When a short circuit magnetises a yoke, this hinged armature must swing onto it and knock the breaker's trip bar; 300,000 a year are needed. From its 2 mm hinge pin (x away from the yoke, z up), the pin, a slotted spring pin that is 2.3 to 2.4 mm across until the yoke's 2 mm holes squeeze it, spans yoke walls 12.4 mm apart inside and 16.2 mm outside, whose pole faces run from z = -21.5 to -5 in a plane 4.5 mm from the hinge, leaning 10.5° away at the bottom, while an 8.2 mm wide strip stands between the walls. At rest the armature's back bears at x = 6.02 on a ledge at z = -22 to -18.5; a spring presses the same face at z = 7.5 with 2.6 N, the bar's foot hangs at x = 6.4 down to z = 11.8, and the magnet gives about 30 N mm at the 800 A trip point.

The armature has to carry magnetic flux and act as a lever, so it is mild steel, DC01, pierced and bent in a progressive die. The sheet is 1.52 mm thick. Its front face lies 4.5 mm from the hinge, so after 10.5° it rests flat on the poles.

Below the hinge, a plate 16.2 mm wide and 15.8 mm high covers both poles to their outer faces. Two ears fold back to the hinge pin. They are 11.9 mm apart outside and 8.9 mm inside, so they clear both the yoke walls and the strip between them. Their holes are 2.5 mm across, so that they turn freely: between the yoke walls the spring pin can open towards 2.4 mm, 0.2 mm more than 2.2 mm holes would take, and a bound armature would not trip the breaker.

A 6 mm wide tongue rises to z = 15 and overlaps the bar's foot by 3.2 mm. The gap there is 0.4 mm, or up to 0.8 mm once the spring has taken up the play of the holes, so the armature is already moving when it strikes. The play costs the bar no travel, because the poles set where the armature stops. The spring resists with 2.6 x 7.5 = 19.5 N mm, which leaves about 10 N mm to start the movement at 800 A. Samples must confirm this.

The part in build123d (millimetres):

```python
"""Armature at rest, in the breaker's coordinates: the axis of its hinge pin lies at x = 39, z = 44."""

from build123d import *

V = Vector  # a point of the side view, (x, z)
PLAN, SIDE, END = Plane.XY, Plane.XZ, Plane.YZ
DRAFT = 0.5
SHEET = 1.52
LENGTH = 140
TERMINAL_Z = 22
SMALL_D = 2
YOKE_Z = (18.5, 39)
YOKE_R = 1
HINGE = V(39, 44)
EAR_Y = 5.2
CLAPPER_X = 43.5
TONGUE_Z = 59
ARMATURE_PATH = [(36, -EAR_Y), (CLAPPER_X + SHEET / 2, -EAR_Y), (CLAPPER_X + SHEET / 2, EAR_Y), (36, EAR_Y)]
REST_X = CLAPPER_X + SHEET


def outline(*corners):
    """A face from corners: a point, (x, y), (x, y, radius) or (point, radius)."""
    corners = [(c.X, c.Y) if isinstance(c, V) else (c[0].X, c[0].Y, c[1]) if isinstance(c[0], V) else c for c in corners]
    with BuildSketch() as face:
        Polygon(*[c[:2] for c in corners], align=None)
        for x, y, radius in (c for c in corners if len(c) == 3 and c[2]):
            fillet(face.vertices().sort_by_distance((x, y, 0))[0], radius)
    return face.sketch


def rect(x0, x1, y0, y1, radius=0):
    return outline((x0, y0, radius), (x1, y0, radius), (x1, y1, radius), (x0, y1, radius))


def band(x0, x1, y, width, radius=0):
    return rect(x0, x1, y - width / 2, y + width / 2, radius)


def discs(d, *centres):
    with BuildSketch() as face:
        with Locations(*centres or [(0, 0)]):
            Circle(d / 2)
    return face.sketch


def prism(sketch, start, end, plane=PLAN, draft=DRAFT):
    """The sketch drawn out along the plane's normal; it narrows from start to end."""
    solids = [Solid.extrude(face, (0, 0, abs(end - start))) for face in sketch.faces()]
    if draft:
        solids = [s.draft(s.faces().sort_by(Axis.Z)[1:-1], PLAN, draft) for s in solids]
    return [plane.offset(start) * (s if end > start else s.mirror(PLAN)) for s in solids]


def pad(*sizes, mode=Mode.ADD, **options):
    add(prism(*sizes, **options), mode=mode)


def slab(sketch, thickness=2 * LENGTH, plane=SIDE, mode=Mode.ADD):
    pad(sketch, -thickness / 2, thickness / 2, plane, 0, mode=mode)


def pierce(sketch, plane=SIDE):
    slab(sketch, plane=plane, mode=Mode.SUBTRACT)


def trim(sketch, plane=SIDE):
    slab(sketch, plane=plane, mode=Mode.INTERSECT)


def bent(path, thickness, radius):
    """The edge view of strip that is bent along a centre line."""
    with BuildSketch() as face:
        with BuildLine():
            FilletPolyline(*path, radius=radius + thickness / 2)
        trace(line_width=thickness)
    return face.sketch


with BuildPart() as armature:
    slab(bent(ARMATURE_PATH, SHEET, YOKE_R), plane=PLAN)
    trim(band(HINGE.X - 2.7, LENGTH / 2, HINGE.Y, 5.6, 2.5))
    pad(rect(-3, 3, 30, TONGUE_Z, 1), CLAPPER_X, REST_X, END, 0)
    pad(rect(-8.1, 8.1, TERMINAL_Z + 1.2, YOKE_Z[1], 1), CLAPPER_X, REST_X, END, 0)
    pierce(discs(SMALL_D + 0.5, HINGE))  # the spring pin can open to 2.4 between the yoke's walls

result = armature.part
```
